The top of a tin robot's head is finished with a round yellow cap, fixed to a collar before the collar goes onto the head.

What it has to meet, measured from the centre of the collar's top face:
- The top face is 0.25 mm sheet, flat over a diameter of 20.
- It has four slots at 0°, 90°, 180° and 270°. Each is 0.7 wide and 2.5 long, with the long side tangential and its middle at radius 9.5.
- Below the face there is 3.1 of free height, open from underneath until the head is fitted.
- Above it there is room for 14.
- The toy weighs 90 g, and people will pick it up by the cap: 0.9 N upward.
- Fingers touch it, so no cut edge may face outward.
- Output is 30,000 a year.

A cup with its open side down hides its own cut rim against the collar, which settles the question of edges. It is drawn from a round blank of 0.25 mm DC01 and painted yellow.

The diameter of 19.4 mm follows from the slots: the wall then stands above them and still inside the 20 mm flat. The height is 3.9 mm. The tabs are drawn with the wall and add 2.1 mm before they are folded, so the cup is drawn 6.0 mm deep, nearly a third of the diameter. With 1 mm more to trim off, that takes a blank of about 30 mm, 1.6 times the diameter. A single draw manages about 1.8, so one is enough. The top edge is rounded to 1 mm, which is kind to fingers and to the sheet.

Trimming leaves four tabs, 2.2 mm wide, that continue the curved wall downward. They drop through the slots and are folded 1.6 mm inward under the collar's top, within the free height there. Four tabs share 0.9 N, about 0.2 N each, so they are sized for handling at the bench and not for the load.

The part in FreeCAD (millimetres):

```python
"""Cap."""

from math import cos, degrees, radians, sin

import FreeCAD as App
import Part
from FreeCAD import Vector

TIN = 0.25
TAB_W = 2.2
TAB_L = 1.6
TAB_R = 0.15
CAP_D, CAP_H, CAP_EDGE = 19.4, 3.9, 1
CAP_TAB_ANGLES = (0, 90, 180, 270)


def polar(radius, angle, centre=(0, 0)):
    return centre[0] + radius * cos(radians(angle)), centre[1] + radius * sin(radians(angle))


def strip(radius, through, length):
    """The section of a bent strip."""
    inner = radius - TIN
    bend = (inner - TAB_R, TAB_R - through)

    def point(x, z):
        return Vector(x, 0, z)

    def line(start, end):
        return Part.LineSegment(point(*start), point(*end)).toShape()

    def arc(r, start, end):
        return Part.Arc(*[point(*polar(r, a, bend)) for a in (start, (start + end) / 2, end)]).toShape()

    outer_r = TAB_R + TIN
    tip = bend[0] - length
    return Part.Face(Part.Wire([
        line((radius, 0), (radius, bend[1])),
        arc(outer_r, 0, -90),
        line((bend[0], bend[1] - outer_r), (tip, bend[1] - outer_r)),
        line((tip, bend[1] - outer_r), (tip, bend[1] - TAB_R)),
        line((tip, bend[1] - TAB_R), (bend[0], bend[1] - TAB_R)),
        arc(TAB_R, -90, 0),
        line((inner, bend[1]), (inner, 0)),
        line((inner, 0), (radius, 0)),
    ]))


def round_tab(radius, angle, through, width=TAB_W, length=TAB_L):
    """A tab under the rim of a round wall, folded inward."""
    spread = degrees(width / (radius - TIN / 2))
    lug = strip(radius, through, length).revolve(Vector(0, 0, 0), Vector(0, 0, 1), spread)
    return lug.rotated(Vector(0, 0, 0), Vector(0, 0, 1), angle - spread / 2)


def drum(radius, height, edge, inset, reach):
    """A round cup's form with a rounded top edge, `inset` smaller all over, running `reach` below its rim."""
    top = height - inset
    form = Part.makeCylinder(radius - inset, reach + top, Vector(0, 0, -reach))
    rim = [e for e in form.Edges if abs(e.CenterOfMass.z - top) < 1e-5]
    return form.makeFillet(edge - inset, rim)


def cap_form(inset, reach=0.0):
    return drum(CAP_D / 2, CAP_H, CAP_EDGE, inset, reach)


cap = cap_form(0).cut(cap_form(TIN, 1))
cap = cap.fuse([round_tab(CAP_D / 2, angle, TIN) for angle in CAP_TAB_ANGLES])

result = cap
Part.show(result)
```
